- Job: the top rim of a robot's welded aluminium hull. It closes the box, and a cover and a rear lid are sealed and screwed to it.
- Datum: the hull's midline and front edge. The hull is 400 mm wide and 955 long outside.
- Cover screws, M5: 180 mm each side of the midline, at 16, 139, 262, 385 and 508 from the front.
- Lid screws, M5: 180 each side, at 543 to 943 in steps of 80; also 60 each side, at 543 and 943.
- Foam gasket under both, reaching 198 each side.
- Lowered in from above: a battery hood and a tray, both 314 wide, between 94 and 500 from the front; two gearmotors 304 long, with their rear ends at 926 and their outer sides 155 from the midline.
- Load: 500 N on the rear lid. Outdoors, wet.
- 20 a year.

The frame has to leave the largest holes it can and still give an unbroken gasket land with threads in it.

I cut it from one 6.35 mm plate of 5052-H32, which welds well to the hull. Laser cutting suits 20 a year, and one piece has no joints for the gasket to cross.

Two openings 320 mm wide pass the 314 mm equipment with 3 mm a side. They run from 25 to 502 and from 558 to 930 mm, so the gearmotors' rear ends clear by 4 mm. This leaves side strips 40 mm wide, end strips of 25, and a 56 mm bar across the middle. The bar ties the sides together and carries the joint between cover and lid.

The 26 holes are tapped M5 straight into the plate. Its 6.35 mm gives 1.27 diameters of thread, so no nuts are needed inside the hull. The openings' corners have a 6 mm radius.

CAD program (CadQuery, mm):

```python
"""Deck frame.

The origin lies on the midline, 450 behind the hull's front edge, on the plate's underside. Y points to the rear and Z up.
"""

import cadquery as cq

T63 = 6.35
SIDES = (-1, 1)
HULL_X = 200
HULL_FRONT = -450
HULL_REAR = 505
OPENING_X, OPENINGS = 160, ((-425, 52), (108, 480))
DECK_SCREW_X = 180
COVER_SCREWS = [(s * DECK_SCREW_X, -434 + 123 * k) for s in SIDES for k in range(5)]
LID_SCREWS = [(s * x, y) for s in SIDES for x, y in (*[(DECK_SCREW_X, 93 + 80 * k) for k in range(6)], (60, 93), (60, 493))]


def panel(xs, ys, radius):
    return (
        cq.Workplane("XY", origin=(sum(xs) / 2, sum(ys) / 2, 0))
        .rect(abs(xs[1] - xs[0]), abs(ys[1] - ys[0]))
        .extrude(T63)
        .edges("|Z")
        .fillet(radius)
    )


def both(half):
    return -half, half


deck = panel(both(HULL_X), (HULL_FRONT, HULL_REAR), 1)
for ys in OPENINGS:
    deck = deck.cut(panel(both(OPENING_X), ys, 6))
deck = (
    deck.faces(">Z")
    .workplane(origin=(0, 0, 0))
    .pushPoints(COVER_SCREWS + LID_SCREWS)
    .hole(5)
)

result = deck
```
